Design the post that holds up the head of a sloping dough board on a noodle robot. It stands on a carriage inside the base and comes out through a slot in the deck. Heights are from the underside of the carriage plate, which is 4 mm thick. The post is welded into a 25.4 mm square hole through that plate, with its foot flush with the underside.

- At 34 mm an M8 bolt clamps a link plate to each side of the post.
- At 126 mm an M8 bolt with a wing nut clamps the board's two side plates to it. They stand 25.6 mm apart inside.
- Both bolts run across the machine.
- The deck's slot, 21 mm up, is 36 mm wide from front to rear.
- With the board at its flattest, its tray comes down to 140 mm above the datum.
- Load at the upper bolt: up to 250 N, forward or back, and up to 390 N downward, acting as far as 113 mm to one side.
- Dough, steam and wiping water reach it.
- Yearly need: 400.

Side plates 25.6 mm apart call for a post of 25 mm with flat sides, and the deck's slot then leaves 5.5 mm in front and behind. A 25 × 25 × 1.5 mm square tube in 304 has this form as bought, so the part is only sawn and cross drilled.

Even if the post stood alone, 250 N at 126 mm would be 31.5 N m, and 390 N at 113 mm another 44 N m sideways. With its rounded corners the tube's section modulus is about 1,000 mm³, so the stresses at the foot are 32 and 44 MPa, some 76 MPa together. The lower bolt's hole cuts the side walls and leaves about 725 mm³ against sideways bending. There the stresses are 23 and 61 MPa, some 84 MPa together, and the downward load itself adds less than 4 MPa. 304 yields at about 210 MPa, so the tube holds.

It is 135 mm long. That leaves 9 mm above the upper bolt's axis, and 5 mm to the tray at its lowest, enough for a thin end cap. Both holes are 8.2 mm, close on the M8 bolts, because they set the height of the board.

CAD program (build123d, mm):

```python
"""Rear strut."""

from collections import namedtuple
from build123d import *

PITCH = {3: 0.5, 4: 0.7, 5: 0.8, 6: 1, 8: 1.25, 10: 1.5}
CLEARANCE = {3: 3.4, 4: 4.5, 5: 5.5, 6: 6.6, 8: 8.4, 10: 10.5}
STRUT = 25
STRUT_WALL = 1.5
BushBlock = namedtuple("BushBlock", "rod centre width height length across along screw")
SC16 = BushBlock(16, 19, 50, 38.5, 44, 36, 34, 5)
GUIDE_Z = 122
SLIDE_Z = GUIDE_Z + SC16.centre
LOCK_Z = 267
STRUT_OVER = 9
PIN_HOLE = 8.2
FORK_ZS = (197, 175)
UP = (0, 0, 1)
RIGHT = (1, 0, 0)
BACK = (0, 1, 0)
HANGS = (Align.CENTER, Align.CENTER, Align.MAX)
Bore = namedtuple("Bore", "at d depth kind", defaults=["plain"])  # kind: plain, reamed, sunk, tapped or blind (tapped)


def spot(x, y, z, way=UP):
    """A place whose z axis points that way."""
    return Plane((x, y, z), x_dir=BACK if way[0] else RIGHT, z_dir=way).location


def drill(holes):
    """Cuts holes from their mouths. A sunk one takes an ISO 10642 head; a blind one is drilled three pitches past its thread."""
    for hole in holes:
        with Locations(hole.at):
            Cylinder((CLEARANCE[hole.d] if hole.kind == "sunk" else hole.d) / 2, hole.depth, align=HANGS, mode=Mode.SUBTRACT)
            if hole.kind == "sunk":
                Cone(hole.d / 2, 1.12 * hole.d, 0.62 * hole.d, align=HANGS, mode=Mode.SUBTRACT)
            if hole.kind == "blind":
                Cylinder((hole.d - PITCH[hole.d]) / 2, hole.depth + 3 * PITCH[hole.d], align=HANGS, mode=Mode.SUBTRACT)


def box_section(w, h, wall):
    with BuildSketch() as sketch:
        RectangleRounded(w, h, 1.5 * wall)
        RectangleRounded(w - 2 * wall, h - 2 * wall, 0.5 * wall, mode=Mode.SUBTRACT)
    return sketch.sketch


STRUT_BOLT_ZS = [FORK_ZS[:1], (FORK_ZS[1], LOCK_Z)]
STRUT_LS = [zs[-1] + STRUT_OVER - SLIDE_Z for zs in STRUT_BOLT_ZS]
STRUT_HOLES = [[Bore(spot(STRUT / 2, 0, z - SLIDE_Z, RIGHT), PIN_HOLE, STRUT) for z in zs] for zs in STRUT_BOLT_ZS]
k = 1

with BuildPart() as part:
    extrude(box_section(STRUT, STRUT, STRUT_WALL), amount=STRUT_LS[k])
    drill(STRUT_HOLES[k])

result = part.part
```
